We need the plate that closes each end of a crossbar and joins it to a post of a book bay.

The crossbar is a steel channel folded from 1.2 mm sheet, 1.2 mm inside radius. With y measured rearward from the post's front face and z from the channel's mid-height, its web fills y = 5 to 6.2. Its flanges run back to y = 55, with outer faces at z = ±40. The rear is open.

Three M6 screws pass through the plate into the post at (y, z) = (18, 0), (42, -22) and (42, 22). The plate must seat on the three nut heads there, which stand 0.6 mm off the post, and keep post and crossbar square. The crossbar is squeezed with up to 290 N. Four per bay makes 8,000 a year, for indoor use.

Squareness depends on a stiff plate seated on three spread points, so I use 3 mm S235, two and a half times the channel's thickness. It is laser-cut, tumbled and welded to the channel's web and both flanges. The rear edge stays free at the open side.

The outline is 48.8 x 77.2 mm. That fills the channel from the web to the flanges' rear edges, with 0.2 mm of play at each flange so that it slips in from behind. Its corners have a 2 mm radius, to clear the channel's 1.2 mm inside bends.

The screw holes are 7 mm, half a millimetre of room all round an M6 screw, which takes up the error between three holes and a welded joint. The plate is coated together with the channel.

The model, in OpenSCAD:

```openscad
// Rail end.

$fn = 96;

TUBE_D = 60;
TUBE_R = 5;
PLATE = 3;  // this plate's thickness
SHEET = 1.2;  // thickness and inside bend radius
RAIL_H = 80;
RAIL_D = TUBE_D - 2 * TUBE_R;
RAIL_SCREWS = [[18, 0], [42, -22], [42, 22]];  // y, and z from the rail's middle: a triangle holds the post square
SCREW_HOLE = 7;
END_PLAY = 0.2;  // between an end plate and each flange
CORNER_R = 2;

// x is the product's y, y the height from the rail's middle
front = TUBE_R + SHEET;
rear = TUBE_R + RAIL_D;
half = RAIL_H / 2 - SHEET - END_PLAY;

// Welded into the rail on three sides; it seats on the heads of the rivet nuts
module end() {
    linear_extrude(PLATE)
        difference() {
            offset(r = CORNER_R) offset(delta = -CORNER_R)
                translate([front, -half])
                    square([rear - front, 2 * half]);
            for (p = RAIL_SCREWS)
                translate(p)
                    circle(d = SCREW_HOLE);
        }
}

end();
```
